The two front castors of a tall fridge need something solid to bolt to, inside a base of 0.8 sheet that is later filled with rigid foam. Nobody can reach the inside after that.

Put the datum at the base's centreline, midway between the castors' bolt rows. Each castor has four M8 bolts, at 261 and 321 either side of the centreline, in two rows 80 apart. They come up from below and their tips reach 9.2 above the sheet. The side walls leave 693 of length.

Two tapped hinge strips, each 84 long and centred 304.5 either side, stand at your part's front edge, 50 ahead of the datum, and get welded to it. One castor may take 2,000 N, and shocks when the fridge crosses a door sill. We build 2,000 fridges a year.

Hidden for good in foam, this piece must hold its threads without a loose nut. One flat bar of S235, 680 x 100 x 8, does it: sawn to length, drilled and tapped M8 in eight places. Eight of thickness gives a thread as long as the bolt's diameter, and the bolts, reaching 9.2, use all of it. The eight threads are open at the top, and the foam, which is poured before the castors go on, would fill them. So before it is poured, a dry M8 x 10 screw is turned into each from below, with its head against the 0.8 sheet: it reaches the same 9.2, keeps the thread clean and leaves room for the bolt's tip. It comes out once the foam has set, which grips little more than its tip. The foaming jig needs room under the sheet for the eight hexagon heads, 5.3 high. Grease would stay in the thread and spoil the threadlocker that keeps the castor bolts from shaking loose.

The width of 100 leaves about 10 from each bolt row to the edge, and puts the front edge against the hinge strips for welding. The length leaves 19 outside the outer bolts.

A single bar across the base also ties the two castors together and spreads their push into the foam. One castor's 2,000 N over half the bar, 340 x 100, averages 0.06 N/mm². It stays uncoated, since sheet and foam enclose it.

The part in build123d (millimetres):

```python
"""Front bar. The origin is the middle of its underside, 0.2 ahead of the datum midway between the bolt rows; -y is the front."""

from build123d import *

D = 867
FRONT = -D / 2
BACK = D / 2
FACE = FRONT + 83  # the cabinet's front, on which the gasket seals
Z_BASE = 150
T = 0.8
NUT_T = 8
CASTOR_X = 291
CASTOR_IN = 59
CASTOR_H = 128
CASTOR_BOLTS = (60, 80)
BAR_L, BAR_W, BAR_TS = 680, 100, (8, 25)  # across the base, for the castors; the rear one also balances the open door
LOW = (Align.CENTER, Align.CENTER, Align.MIN)
CASTORS = [Pos(x, y, CASTOR_H) for y in (FACE + CASTOR_IN, BACK - CASTOR_IN) for x in (-CASTOR_X, CASTOR_X)]
BARS = [Pos(0, y, Z_BASE + T) for y in (FACE + T + NUT_T + BAR_W / 2, BACK - CASTOR_IN)]


def grid(a, b, z=0):
    return [Pos(x * a / 2, y * b / 2, z) for y in (-1, 1) for x in (-1, 1)]


CASTOR_SCREWS = [c * p * Rot(0, 180, 90) for c in CASTORS for p in grid(*CASTOR_BOLTS, -3)]


def pierce(place, seats, d, depth=20):
    """Holes on the axes of the seats, in the piece that is being built and that stands at place."""
    with Locations(*[place.inverse() * s for s in seats]):
        Cylinder(d / 2, 2 * depth, mode=Mode.SUBTRACT)


k = 0

with BuildPart() as p:
    Box(BAR_L, BAR_W, BAR_TS[k], align=LOW)
    pierce(BARS[k], CASTOR_SCREWS, 8, 60)  # M8; a dry M8 x 10 screw in each keeps the foam out while it is poured

result = p.part
```
